A robot's track is tightened by an M6 x 80 screw that pushes the idler's sliding block along the hull wall. What's missing is the fixed nut for that screw. The screw's axis lies 9 mm from the wall, at the height of the idler's axle, and passes under a pulley whose inner face is 14 from the wall. The pulley turns on the idler's axle, is 157.2 across and comes up to 10 nearer to the nuts when the track is slackened. Two closed M5 nuts sit in the wall, 95 from the axle and 10 above and below the screw's axis. The push reaches about 500 N. A track roller, 64 across, turns with its inner face 20 from the wall; its centre is 17 farther from the idler than the nuts and 43.6 below the screw's axis. Expect mud and rain, and make 40 a year.

A short piece of flat bar does this: 6061-T6, 12 x 36 and 18 high, sawn, drilled and tapped. Nothing about it calls for more at this number.

The M6 thread runs through the full 12 mm, two diameters, at 9 mm above the base. Two 5.5 holes, 20 apart, take the M5 screws into the wall and leave over 4 mm of metal beside the thread.

The push tries to tip the block about its far edge: 500 N x 9 mm = 4.5 Nm. With the screws 6 mm from that edge, each takes about 375 N, far below an M5's clamp.

Height is limited by the roller, which overlaps the block's lower end when seen from outside. At 18 high the block passes 2 mm behind it.

The block is too high to go under the pulley, so it stands beyond the rim: its near side is 89 from the axle, and the rim reaches 78.6. With the idler slid back by 10 to slacken the track, only 0.4 mm is left, so push the block away from the idler while its two screws are tightened.

The model, in CadQuery:

```python
"""Jack block. Its base lies on the wall at z = 0, midway between the nuts; z points out of the wall and y up. The head and the lock nut of its screw lie on the side away from the idler."""

import cadquery as cq

CLEAR = {3: 3.4, 4: 4.5, 5: 5.5, 6: 6.6, 8: 8.4}
JACK_BLOCK = (12, 36, 18)
JACK_SCREWS = [(0, -10), (0, 10)]
JACK_OUT = 9

result = (
    cq.Workplane("XY")
    .box(*JACK_BLOCK, centered=(True, True, False))
    .faces(">Z")
    .workplane(origin=(0, 0, 0))
    .pushPoints(JACK_SCREWS)
    .hole(CLEAR[5])
    .faces(">X")
    .workplane(origin=(0, 0, JACK_OUT))
    .hole(6)
)
```
